A robot platform stands on a vehicle's lift. Its frame is two parallel steel box beams, and this part joins them to one of the two lift heads.

- Beams: 100 mm high, inner faces 220 mm apart, outer corners rounded to 9 mm. Steel, welded and then painted.
- Lift head: flat, level with the beams' underside, with four M12 bolts on a 150 mm square centred between the beams.
- Load on each head: 2.4 kN downward, and a tilting moment of 1,200 N m about the beams' direction when both arms stretch forward and a fitter stands at the platform's front edge.
- The bolts must be reachable from above, between the beams.
- Outdoors, in rain.
- 40 a year.

The part only has to fill the gap between the beams and take four bolts, so it is a flat plate, 250 × 220 mm, welded in along both 250 mm edges. S235 welds to the beams without preparation, and their rounded corners leave a groove for the weld.

The worst bolt row carries 1,200 / 0.15 + 2,400 / 2 = 9.2 kN, 35 mm from the beam's face. Beside the weld that gives 9,200 × 35 / (250 × 15² / 6) = 34 MPa in 15 mm plate. Thinner would carry it, but 15 mm stays flatter beside the welds, and the lift head needs a flat face.

The groove is only 9 mm deep, so a weld in it alone would bear at least 9,200 × 35 / (250 × 9² / 6) = 95 MPa, and more where it misses the root. Each edge therefore also gets a fillet weld of 5 mm throat along its top. With 5 mm in the groove too, the two work as a couple about 12 mm apart: 9,200 × 35 / 12 / (250 × 5) = 21 MPa. The lower weld is ground flush, so that the plate lies flat on the lift head.

The four holes are 13.5 mm, so the M12 bolts still enter after the frame has moved a little in welding. Outline and holes are laser-cut in one go, with corners rounded to 3 mm. Paint follows after welding.

The model, in FreeCAD:

```python
"""Lift plate."""

import FreeCAD as App
import Part
from FreeCAD import Vector

LEAD = 0.5  # how far above the face a hole's cutter starts
CLEARANCE = {2.5: 2.9, 3: 3.4, 4: 4.5, 5: 5.5, 6: 6.6, 8: 9, 10: 11, 12: 13.5}
BEAM_W = 80
BEAM_Y = 150
LIFT_BOLTS = 150
MOUNT, MOUNT_T = 250, 15


def both(value, about=0):
    return (about - value, about + value)


def rectangle(width, depth, radius, thickness):
    """A plate on z = 0, centred on the origin, whose upright edges are rounded."""
    box = Part.makeBox(width, depth, thickness, Vector(-width / 2, -depth / 2, 0))
    upright = [e for e in box.Edges if abs(e.CenterOfMass.z - thickness / 2) < 1e-6]
    return box.makeFillet(radius, upright)


def passing(places, m, depth):
    """Cutters for plain clearance holes; each hole goes down from its place."""
    return [Part.makeCylinder(CLEARANCE[m] / 2, depth + 2 * LEAD, place + Vector(0, 0, LEAD), Vector(0, 0, -1)) for place in places]


places = [Vector(x, y, MOUNT_T) for x in both(LIFT_BOLTS / 2) for y in both(LIFT_BOLTS / 2)]
plate = rectangle(MOUNT, 2 * BEAM_Y - BEAM_W, 3, MOUNT_T)

result = plate.cut(passing(places, 12, MOUNT_T))
Part.show(result)
```
